When the robot parks, two contacts in its nose touch the charging station and pass 4 A at up to 29.4 V. Design the contact; we need 1,200 a year.

It mounts in an insulating block, 12.7 mm thick, with an M6 thread right through. Measured forward from the block's front face, the skirt's outer skin is 25 mm away. It has a 20 mm hole in line, and the contact must stand out of it by 2 to 4 mm. The second contact is 40 mm to the side.

Behind the block the stud takes a thin nut (3.2 mm), a ring terminal (0.8), a spring washer (1.6) and a full nut (5.2). The station's springs press on the face thousands of times. Mop water reaches it.

Brass C360 conducts well and turns fast, so head and stud are one piece, with no joint to heat up. Nickel plating keeps the face bright under mop water and rubbing.

The head is 28 mm long, which brings its face 3 mm out of the skirt. At 16 mm across it leaves 2 mm all round in the 20 mm hole, and 24 mm to its twin.

Block, nuts, terminal and washer stack up to 23.5 mm. The M6 stud is 26 mm long, so 2.5 mm shows beyond the last nut. Next to the head, a neck of 4.6 mm diameter and 2 mm length lets the thread run out, and the head seats flat on the block. The neck is the narrowest place, and at 4 A it carries only 4 / 16.6 = 0.24 A/mm².

The model, in CadQuery:

```python
"""Dock contact."""

import cadquery as cq

CONTACT, CONTACT_RELIEF = (16, 28, 6, 26), (4.6, 2)  # head, head height, thread, stud length; neck and its length


def turned(*outline):
    """A solid of revolution about z from (diameter, z) points."""
    return (
        cq.Workplane("XZ")
        .polyline([(d / 2, z) for d, z in outline])
        .close()
        .revolve(360, (0, 0), (0, 1))
    )


head, high, thread, length = CONTACT
neck, relief = CONTACT_RELIEF

result = turned((0, -length), (thread - 1.2, -length), (thread, 0.6 - length), (thread, -relief), (neck, -relief), (neck, 0), (head, 0), (head, high), (0, high))
```
